- Carries the moving end of a cable chain on a fork carriage that travels 1,510 mm at up to 170 mm/s.
- Datum: steering axis (x forward), centre line (y), floor (z), forks down, mm.
- Chain end: flat face at y 179, M4 threads at x 240 and 252, z 296.
- Carriage cheek: inner face at y 234.1, M6 threads at x 246, z 215 and 235.
- Room on the way up: a fixed chain bracket's edge at x 228.5. A lifting-chain nut on the carriage reaches x 268.
- Load: chain and leads, under 10 N.
- Production: 400 a year, one per truck. Dry indoor use.

The two faces are parallel, 55 mm apart sideways and about 70 mm apart in height. A strip with two right-angle bends joins them: up the cheek, across at z 260, and up behind the chain end.

With less than 10 N to carry, stiffness against shaking matters more than strength. I take 4.76 mm S235, laser-cut and bent with an inside radius equal to the thickness. The strip is 28 mm wide, x 232 to 260. That leaves 3.5 mm to the fixed bracket it passes on every high lift, so it must be fitted square, and 8 mm to the nut.

Both ends have clearance holes, two of 6.6 mm and two of 4.5 mm, since the threads are in the neighbours. Two screws at each end stop the arm from turning.

The model, in build123d:

```python
"""Track arm."""

import math
from typing import NamedTuple
from build123d import *

X, Y, Z = Vector(1, 0, 0), Vector(0, 1, 0), Vector(0, 0, 1)
CUT = Mode.SUBTRACT
HOME = Location()
T5 = 4.76
T16 = 15.88
CLEARANCE = {3: 3.4, 4: 4.5, 5: 5.5, 6: 6.6, 8: 9, 10: 11, 12: 13.5, 16: 17.5}
CAP, BUTTON, SUNK = "ISO4762", "ISO7380", "ISO10642"
HEADS = {  # across, high, key
    CAP: {3: (5.5, 3, 2.5), 4: (7, 4, 3), 5: (8.5, 5, 4), 6: (10, 6, 5), 8: (13, 8, 6), 10: (16, 10, 8), 12: (18, 12, 10)},
    BUTTON: {4: (7.6, 2.2, 2.5), 5: (9.5, 2.75, 3), 6: (10.5, 3.3, 4), 8: (14, 4.4, 5)},
    SUNK: {4: (8.96, 2.48, 2.5)},
}
MAST_HALF = 360
RAIL_STEP = 55
INNER_HALF = MAST_HALF - RAIL_STEP
CHEEK_Y = INNER_HALF - RAIL_STEP
TRACK_X = 246
TRACK_Y = (48, 164)
TRACK_FIXED_Z = 1065
TRACK_MOVING_Z = 310
TRACK = (28, 18)
TRACK_BOSS = 6


class Screws(NamedTuple):
    """Like screws. Each seat lies under a head with its Z outward; the set repeats at each place in `on`."""

    standard: str
    d: int
    length: int
    grip: float
    seats: list
    on: tuple = (HOME,)

    @property
    def placed(self):
        return self._replace(seats=[place * seat for place in self.on for seat in self.seats], on=(HOME,))


def facing(way, *points):
    """A place at each point, with its Z along way and, where it can be, its Y upward."""
    across = X if abs(Vector(way).Z) > 0.999 else Z.cross(Vector(way))
    return [Location(Plane(point, x_dir=across, z_dir=way)) for point in points]


def both(half, middle=0):
    return middle - half, middle + half


END_LINKS = [Pos(TRACK_X, y, z) for y, z in zip(TRACK_Y, (TRACK_FIXED_Z, TRACK_MOVING_Z))]
END_LINK_SCREWS = Screws(BUTTON, 4, 12, T5, facing(Y, *[(x, TRACK[1] / 2 + TRACK_BOSS + T5, -14) for x in both(6)]), END_LINKS)
TRACK_ARM_SCREWS = Screws(CAP, 6, 16, T5, facing(-Y, *[(TRACK_X, CHEEK_Y - T16 - T5, TRACK_MOVING_Z - z) for z in (75, 95)]))


def outline(corners):
    """A face through corners (u, v) or (u, v, radius)."""
    points, turns = [Vector(*corner[:2]) for corner in corners], []
    for k, (corner, point) in enumerate(zip(corners, points)):
        if len(corner) < 3 or not corner[2]:
            turns.append([point])
            continue
        back, on = (points[k - 1] - point).normalized(), (points[(k + 1) % len(points)] - point).normalized()
        half = math.acos(back.dot(on)) / 2
        reach, rise = corner[2] / math.tan(half), corner[2] / math.sin(half) - corner[2]
        turns.append([point + back * reach, point + (back + on).normalized() * rise, point + on * reach])
    edges = []
    for turn, following in zip(turns, turns[1:] + turns[:1]):
        if len(turn) > 1:
            edges.append(Edge.make_three_point_arc(*turn))
        edges.append(Edge.make_line(turn[-1], following[0]))
    return Face(Wire(edges))


def folded(path, t, r):
    """The section of a bent sheet: one face follows path, the metal lies to its left; r, or a corner's third number, is the inner radius."""
    points = [Vector(*corner[:2]) for corner in path]
    normals = [Z.cross((b - a).normalized()) for a, b in zip(points, points[1:])]
    near, far = [], []
    for corner, point, before, after in zip(path, points, normals[:1] + normals, normals + normals[-1:]):
        turn, inner = before.cross(after).Z, corner[2] if len(corner) > 2 else r
        radii = (0, 0) if abs(turn) < 1e-9 else (inner + t, inner) if turn > 0 else (inner, inner + t)
        other = point + (before + after) * (t / (1 + before.dot(after)))
        near.append((point.X, point.Y, radii[0]))
        far.append((other.X, other.Y, radii[1]))
    return outline(near + far[::-1])


def along_x(sketch, xs, mode=Mode.ADD):
    """Extrudes a (y, z) sketch."""
    extrude(Plane.YZ.offset(xs[0]) * sketch, xs[1] - xs[0], dir=X, mode=mode)


def turned(profile, mode=Mode.ADD, place=HOME):
    """Revolves an (r, z) profile about the Z axis of place."""
    revolve(place * (Plane.XZ * outline(profile)), Axis.Z.located(place), mode=mode)


def disc(d, zs, places=(HOME,), mode=Mode.ADD):
    """A cylinder on the Z axis of each place."""
    with Locations(*[place * Pos(0, 0, sum(zs) / 2) for place in places]):
        Cylinder(d / 2, zs[1] - zs[0], mode=mode)


def bore(d, zs, places=(HOME,)):
    disc(d, zs, places, CUT)


def clear(screws):
    """Clearance holes under the heads."""
    bore(CLEARANCE[screws.d], (-screws.grip - 1, 1), screws.seats)
    if screws.standard == SUNK:
        across = HEADS[SUNK][screws.d][0]
        for seat in screws.seats:
            turned([(0, 1), (across / 2 + 1, 1), (0, -across / 2)], CUT, seat)


y, cheek = TRACK_Y[1] + TRACK[1] / 2 + TRACK_BOSS, CHEEK_Y - T16 - T5
with BuildPart() as arm:
    along_x(folded([(y, TRACK_MOVING_Z + 5), (y, TRACK_MOVING_Z - 50), (cheek, TRACK_MOVING_Z - 50), (cheek, TRACK_MOVING_Z - 107)], T5, T5), both(TRACK[0] / 2, TRACK_X))
    clear(TRACK_ARM_SCREWS)
    clear(END_LINK_SCREWS.placed)

result = arm.part
```
